A gas flow meter sends a small share of its flow past a sensor. This part sits in the main bore and makes the pressure difference that drives that share.

Distances run upstream from the block's downstream face.

- Bore: 9 mm, with a counterbore 10.5 mm across and 1 mm deep at the downstream face. The part enters from there, and nothing may stand out of that face.
- Sensor taps open into the bore at 11.5 and 21.5 mm.
- An inlet screen lies at 26.3 mm.
- The gas must leave through a 3 mm passage on the axis.
- At 500 mL/min of air at atmospheric density, a sixth of it in the bypass, the taps must differ by 30 to 50 Pa, in proportion to flow.
- It must stay central and fixed without adjustment.
- Dry gas up to 10 bar, 0 to 50 °C; 2,000 a year.

Proportional drop means laminar flow, and a ring-shaped gap gives that with one turned diameter. The plug is 8.5 mm across in the 9 mm bore, leaving 0.25 mm. Between the taps, 12μLQ/(πDh³) with 417 mL/min gives 35 Pa. The gap runs 15 mm, so both taps lie inside it.

The drop goes with the inverse cube of the gap, so diameter and centring matter most. A collar 0.05 mm oversize presses into the bore and centres the plug. A 10 mm flange, 0.8 mm thick, stops it 0.2 mm below the block's face.

The collar closes the bore, so the gas needs another way out. Past the gap it gathers round a 6.5 mm neck, enters a 2 mm cross hole and leaves by a 3 mm hole through the collar. The upstream end is a 2 mm long cone.

316L is turned from bar, cross-drilled and passivated; it needs no coating that would change the gap.

The part in build123d (millimetres):

```python
"""Laminar plug. Pressed home to its flange. Gas leaves the gap by the neck, the cross hole and the bore of the collar.

z runs upstream from the flange's outer face, which lies 0.2 inside the block's downstream face.
"""

from build123d import *

TIGHT_LARGE = 0.05
LEAD = 0.3
BORE, LAMINAR_GAP = 9, 0.25  # about 35 Pa between the taps at 500 mL/min of air, a sixth of it in the bypass
PLUG_NOSE = 2
PLUG_BODY = 15
PLUG_NECK = 3
PLUG_COLLAR = 5.5
PLUG_FLANGE, PLUG_FLANGE_T = 10, 0.8
PLUG_L = PLUG_NOSE + PLUG_BODY + PLUG_NECK + PLUG_COLLAR
NECK_D, CROSS_D, PASSAGE_D = 6.5, 2, 3
DOWN = (Align.CENTER, Align.CENTER, Align.MAX)
FOOT_FACE = Plane((0, 0, 0), (1, 0, 0), (0, 0, -1))


def holes(face, places, *steps, mouth=0):
    """Stepped holes into a face of the part being built; each step is (diameter, depth)."""
    with Locations(face), Locations(*places):
        for d, depth in steps:
            Cylinder(d / 2, depth, align=DOWN, mode=Mode.SUBTRACT)
        if mouth:
            Cone(0, mouth / 2, mouth / 2, align=DOWN, mode=Mode.SUBTRACT)


def turned(profile, mode=Mode.ADD):
    """Revolves an outline of (diameter, z) about z."""
    with BuildSketch(Plane.XZ) as section:
        Polygon((0, profile[0][1]), *[(d / 2, z) for d, z in profile], (0, profile[-1][1]), align=None)
    revolve(section.sketch, Axis.Z, mode=mode)


def groove(face, outside, inside, depth):
    with BuildSketch(face) as ring:
        Circle(outside / 2)
        Circle(inside / 2, mode=Mode.SUBTRACT)
    extrude(ring.sketch, -depth, mode=Mode.SUBTRACT)


PLUG_D = BORE - 2 * LAMINAR_GAP
PLUG_OUTLINE = [(PLUG_FLANGE, 0), (PLUG_FLANGE, PLUG_FLANGE_T), (BORE + TIGHT_LARGE, PLUG_FLANGE_T), (BORE + TIGHT_LARGE, PLUG_COLLAR - 2 * LEAD),
                (PLUG_D, PLUG_COLLAR), (PLUG_D, PLUG_L - PLUG_NOSE), (1.5, PLUG_L)]

with BuildPart() as p:
    turned(PLUG_OUTLINE)
    groove(Plane.XY.offset(PLUG_COLLAR + PLUG_NECK), BORE + 1, NECK_D, PLUG_NECK)
    holes(FOOT_FACE, [(0, 0)], (PASSAGE_D, PLUG_COLLAR + PLUG_NECK))
    with Locations((0, 0, PLUG_COLLAR + PLUG_NECK / 2)):
        Cylinder(CROSS_D / 2, BORE, rotation=(0, 90, 0), mode=Mode.SUBTRACT)

result = p.part
```
